- The job: close the underside of a small splash-proof servo and keep its circuit board from dropping.
- Datum: centre of the underside, z up, y toward the lead.
- Body above: rim at z 5.75, 40.4 x 20.4 outside; it has corner sockets whose floors lie at z 6.75. A silicone ring, 33 bore x 0.7 cord, seals the joint.
- Four 2 mm screws at (±7.2, ±17.2), heads 3.8 x 1.2, each with a 2 x 0.5 ring; nothing may stand below z 0.
- Motor at y -9.25: 17 across, down to z 2.8; its tabs reach z 1.6 at x ±6.
- Board: 17 x 15.2, centred at y 7.2, underside at z 6.85, free underneath along its edges at x ±8.5, near y 3.2 and 12.7.
- Lead grommet rests on this part at the +y end, z 6.07.
- 100,000 a year; wet grass and mud.

The motor's tabs reach z 1.6, so the floor can be 1.25 mm thick and still clear them by 0.35 mm. ABS in a straight-pull mould does the job.

The ring decides the rim. It is stretched round an unbroken lip, 107 mm in girth against the ring's 104 mm, so it stays on while the cover is fitted. The lip stands 0.52 mm high and its top carries the grommet. Corner posts go on to z 6.75 and stop in the body's sockets. They set the ring's squeeze at 26%, whatever the screws' torque, and leave the seam 0.2 mm open.

Four ribs rise to the same height under the board's edges, 0.1 mm short of it, so a thick board can't hold the seam open.

Each corner is notched to z 1.7. The 1.2 mm heads then end 0.5 mm above the underside, and each seats round its ring in a 0.37 mm recess.

The part in build123d (millimetres):

```python
"""Bottom cover."""

from collections import namedtuple
from functools import cache
from math import radians, tan
from build123d import *

case_w, case_l, corner_r = 20, 40, 0.8  # at the top of the body above
wall = 1.25
rib_t = 1
wall_draft = 0.5
boss_draft = 1
lower_seam = 5.75
seam_gap = 0.2
skirt_z, skirt_in, skirt_r = 3, 1.4, 8  # its sides curve in toward the floor
notch_z, notch_r, notch_wall = 1.7, 2.1, 0.9  # corner notches for the screw heads
corner_x = 7.2
corner_y = 17.2
corner_post_r = 2.15
case_screw_d = 2
screw_play = 0.2
groove_h = 0.52
groove_corner_r = 2.1
upper_inset, lower_inset = 1.2, 1.12  # from the case's side to the wall that each ring lies round
screw_gland = 0.62
screw_gland_deep = 0.37
base_lip_t, base_lip_h, base_lip_lead, base_lip_taper = 0.65, 1.2, 0.4, 20  # the bottom cover's lip carries its ring, its posts enter the body
Stage = namedtuple("Stage", "module pinion wheel pinion_shift wheel_shift pressure_angle addendum pinion_thin wheel_thin")
stage_1 = Stage(0.3, 9, 45, 0.4, -0.4, 20, 1, 0, 0.13)  # contact ratio 1.39
stage_4 = Stage(0.5, 11, 32, 0.3, -0.3, 25, 0.9, 0.08, 0)  # short, steep teeth bear a stall; contact ratio 1.22


def centres(stage):
    return stage.module * (stage.pinion + stage.wheel) / 2


output_y = 9.6
middle_y = output_y - centres(stage_4)
motor_y = middle_y - centres(stage_1)
hair = 0.05
motor_d = 17
motor_play = 0.15
board_y = 7.2
ledge_x, ledge_t, ledge_ys = 7.55, 1.2, (-4, 5.5)  # from the board's middle
slope = tan(radians(wall_draft))
rim_z = lower_seam - seam_gap
base_top = rim_z + base_lip_h
corners = [(sx * corner_x, sy * corner_y) for sx in (1, -1) for sy in (1, -1)]


def level(z):
    return Plane.XY.offset(z)


def outline(inset, z, least_r=0.5):
    """The case's plan at height z, set in from its size at the body's top."""
    with BuildSketch(level(z)) as plan:
        RectangleRounded(case_w - 2 * inset, case_l - 2 * inset, max(corner_r - inset, least_r))
    return plan.sketch


def seam_line(inset, z):
    """A plan along the seams' grooves, round the outside of the corner screws."""
    with BuildSketch(level(z)) as plan:
        RectangleRounded(case_w - 2 * inset, case_l - 2 * inset, groove_corner_r + upper_inset - inset)
    return plan.sketch


def post(r, z0, z1, taper=wall_draft):
    """A round boss or core pin of radius r at z0, slimmer toward z1."""
    end_r = r - abs(z1 - z0) * tan(radians(taper))
    with BuildPart() as pin:
        with BuildSketch(Plane.XZ):
            Polygon((0, z0), (r, z0), (end_r, z1), (0, z1), align=None)
        revolve()
    return pin.part


def drafted(plan, height, taper=wall_draft):
    """A level sketch drawn up (or down, if height is negative), its walls leaning in on the way."""
    neutral = Plane((0, 0, plan.faces()[0].center().Z), z_dir=(0, 0, height))
    with BuildPart() as prism:
        extrude(plan, amount=height, dir=(0, 0, 1))
    with BuildPart() as leaning:
        for solid in prism.solids():
            add(solid.draft(solid.faces().filter_by(lambda f: abs(f.normal_at().Z) < 0.5), neutral, taper))
    return leaning.part


def corner_posts(r, z):
    """The four screw posts in plan, each joined fully to its corner."""
    reach = 2 * r + 2
    with BuildSketch(level(z)) as posts:
        with Locations([(x * (1 + (reach / 2 - r) / corner_x), y * (1 + (reach / 2 - r) / corner_y)) for x, y in corners]):
            RectangleRounded(reach, reach, r)
    return posts.sketch


def board_ribs(z):
    """The four ribs under the board's edges, in plan."""
    with BuildSketch(level(z)) as ribs:
        with Locations([(side * (ledge_x + rib_t), board_y + y) for side in (1, -1) for y in ledge_ys]):
            Rectangle(2 * rib_t, ledge_t)
    return ribs.sketch


def skirt_profile(plane, width):
    """The bottom cover from its end or side."""
    knee = width / 2 - (rim_z - skirt_z) * slope
    with BuildSketch(plane) as side:
        Polygon((skirt_in - width / 2, 0), (width / 2 - skirt_in, 0), (knee, skirt_z), (width / 2, rim_z), (-width / 2, rim_z), (-knee, skirt_z), align=None)
        fillet(side.vertices().group_by(Axis.Y)[1], skirt_r)
    return side.sketch


@cache
def make_bottom_cover():
    with BuildPart() as room:
        add(drafted(outline(lower_inset + base_lip_t, base_top, 1.2), wall - base_top))
        fillet(room.faces().sort_by(Axis.Z)[0].edges(), 1)
        add(drafted(corner_posts(corner_post_r, wall), base_top - wall), mode=Mode.SUBTRACT)
        add(drafted(corner_posts(notch_r + notch_wall, wall), notch_z + notch_wall - wall), mode=Mode.SUBTRACT)
        add(drafted(board_ribs(wall), base_top - wall), mode=Mode.SUBTRACT)
        with Locations((0, motor_y)):
            add(post((motor_d + motor_play) / 2 + hair, base_top, notch_z + notch_wall))
    with BuildPart() as cover:
        extrude(skirt_profile(Plane.XZ, case_w), amount=case_l, both=True)
        extrude(skirt_profile(Plane.YZ, case_l), amount=case_w, both=True, mode=Mode.INTERSECT)
        fillet(cover.edges().filter_by(lambda e: e.bounding_box().size.Z > 0.1), corner_r + 0.2)
        fillet(cover.faces().sort_by(Axis.Z)[0].edges(), 0.5)
        add(drafted(corner_posts(notch_r + 0.05, 0), notch_z, boss_draft), mode=Mode.SUBTRACT)
        # The lip is the inner wall of the ring's groove. The board's ribs and the posts' inner sides stand higher, and lead into the body.
        extrude(seam_line(lower_inset, rim_z), amount=groove_h)
        with BuildPart():
            extrude(seam_line(lower_inset, rim_z), amount=base_lip_h - base_lip_lead)
            extrude(seam_line(lower_inset, base_top - base_lip_lead), amount=base_lip_lead, taper=base_lip_taper)
            extrude(corner_posts(corner_post_r, rim_z) + board_ribs(rim_z), amount=base_lip_h, dir=(0, 0, 1), mode=Mode.INTERSECT)
            extrude(corner_posts(case_screw_d / 3, rim_z), amount=base_lip_h, dir=(0, 0, 1), mode=Mode.SUBTRACT)
        add(room.part, mode=Mode.SUBTRACT)
        with Locations(corners):
            add(post((case_screw_d + screw_play) / 2 + 0.04, base_top, notch_z), mode=Mode.SUBTRACT)
            add(post(case_screw_d / 2 + screw_gland, notch_z, notch_z + screw_gland_deep, 0), mode=Mode.SUBTRACT)
    return cover.part


result = make_bottom_cover()
```
